Air at 6 bar has to cross from the fixed head of a spindle to a release cylinder that floats beneath it. This part carries the air and also stops the cylinder from turning. Distances are from the floor of the cylinder's socket.
- Cylinder socket: 10 mm bore, 6.5 deep, with a 4 mm air hole in its floor.
- Head socket: 10 mm bore in line with it, mouth at 13.5, floor at 18.5.
- Both mouths have a 0.5 mm lead-in.
- The cylinder rises 1 mm at each tool change, which brings the two floors to 17.5 apart.
- It must stay tight at both ends of that travel, wherever it settles.
- 300 a year; fitted by hand, without tools.

A loose tube with a seal at each end can slide as the cylinder moves, and needs no fastening. It is turned from 6061-T6 and anodised.

The length is 17 mm. With the floors at their closest, 17.5 apart, 0.5 mm is still free, so the tube never blocks the lift.

Each O-ring groove is 2 wide with a floor of 7.6. In a 10 mm bore that leaves 1.2 mm for a 1.5 mm cord, a squeeze of 20%. The grooves start 0.6 from either end. When the tube rests on the cylinder's floor, the upper groove starts at 14.4, inside the head's full bore, which begins at 14.0. When it is pushed right up, the lower seal is still well inside its socket.

The outside is 9.8, so the tube has 0.1 mm of play per side. The 4 mm bore matches the air hole.

The part in FreeCAD (millimetres):

```python
"""Air tube."""

import FreeCAD as App
import Part
from FreeCAD import Vector

PASSAGE_D = 4
SEAL_DEPTH = 1.2
SEAL_WIDTH = 2
PLAY = 0.1
TUBE_D = 10
TUBE_L = 17
TUBE_SEALS = (0.6, 14.4)


def outer(d, z0, z1, c=0.3):
    """A plain diameter with both ends chamfered."""
    body = Part.makeCylinder(d / 2, z1 - z0, Vector(0, 0, z0))
    return body.makeChamfer(c, [e for e in body.Edges if isinstance(e.Curve, Part.Circle)])


def groove(d0, d1, z, width):
    """Ring between two diameters, rising from z."""
    base = Vector(0, 0, z)
    return Part.makeCylinder(max(d0, d1) / 2, width, base).cut(Part.makeCylinder(min(d0, d1) / 2, width, base))


tube = outer(TUBE_D - 2 * PLAY, 0, TUBE_L)
tube = tube.cut(Part.makeCylinder(PASSAGE_D / 2, TUBE_L))
for h in TUBE_SEALS:
    tube = tube.cut(groove(TUBE_D - 2 * SEAL_DEPTH, TUBE_D, h, SEAL_WIDTH))

result = tube
Part.show(result)
```
